A 14 mm steel conduit protects the sensor lead along a robot's forearm. Its end needs an anchor on the forearm's upper edge.

Datum: the forearm's edge and the plane against which the conduit fitting seats.
- Fitting: M20 × 1.5 neck, 12 mm long, its axis 24 mm above the edge. Its hexagon, 30 mm across flats, seats on one side; a locknut, 24 across flats and 5 thick, goes on the other.
- Forearm: two M4 threads, 28 mm behind the seat on the nut's side, 11 mm either side of the conduit's line. The conduit runs above them.
- The edge is free for 20 mm to one side of that line and 22 to the other.

Someone will pull on the conduit; allow 100 N along it. Splashes of aluminium and heat. Quantity: 300 a year.

A plain angle does this: one leg takes the fitting, the other lies on the forearm. Laser cutting and one bend need no tooling at 300 a year, and stainless stands heat and splash without paint.

A 100 N pull, 24 mm up, bends the corner with 2.4 N m. In a strip 36 mm wide and 2 thick that is 100 MPa, about half of what 304 takes before it yields. In 1.5 mm it would be 178 MPa, too close. The width also keeps the foot within the 20 mm on the narrow side.

The upright is 41 mm high, with a 20.5 mm hole for the neck and nearly 7 mm of metal above it. The foot is 38 mm long, 10 mm past its screws. With the heads 11 mm off the line, a key passes beside the conduit, so the bracket can be tightened with everything fitted. The bend's inside radius equals the thickness.

The part in FreeCAD (millimetres):

```python
"""Conduit bracket."""

import math

import FreeCAD as App
import Part
from FreeCAD import Vector

CLEAR_4 = 4.5
FOREARM_W = 90
CONDUIT_HIGH = 69
ANGLE_T, ANGLE_W, ANGLE_L, ANGLE_H, ANGLE_HOLE = 2, 36, 38, 41, 20.5
ANGLE_SCREWS = [(28, -11), (28, 11)]
TOP = FOREARM_W / 2


def strip(length, height, radius, t, y):
    """The section of a bent sheet with a square bend, at y: its outside lengths, and the bend's inside radius."""
    c = radius + t  # the bend's centre, in x and z

    def point(x, z):
        return Vector(x, y, z)

    def bend(r):
        """The point halfway round the bend."""
        return point(c - r * math.sqrt(0.5), c - r * math.sqrt(0.5))

    edges = [
        Part.LineSegment(point(length, 0), point(c, 0)),
        Part.Arc(point(c, 0), bend(radius + t), point(0, c)),
        Part.LineSegment(point(0, c), point(0, height)),
        Part.LineSegment(point(0, height), point(t, height)),
        Part.LineSegment(point(t, height), point(t, c)),
        Part.Arc(point(t, c), bend(radius), point(c, t)),
        Part.LineSegment(point(c, t), point(length, t)),
        Part.LineSegment(point(length, t), point(length, 0)),
    ]
    return Part.Face(Part.Wire([e.toShape() for e in edges]))


t = ANGLE_T
bracket = strip(ANGLE_L, ANGLE_H, t, t, -ANGLE_W / 2).extrude(Vector(0, ANGLE_W, 0))
bracket = bracket.cut(Part.makeCylinder(ANGLE_HOLE / 2, t, Vector(0, 0, CONDUIT_HIGH - TOP), Vector(1, 0, 0)))
for x, y in ANGLE_SCREWS:
    bracket = bracket.cut(Part.makeCylinder(CLEAR_4 / 2, t, Vector(x, y, 0)))

result = bracket
Part.show(result)
```
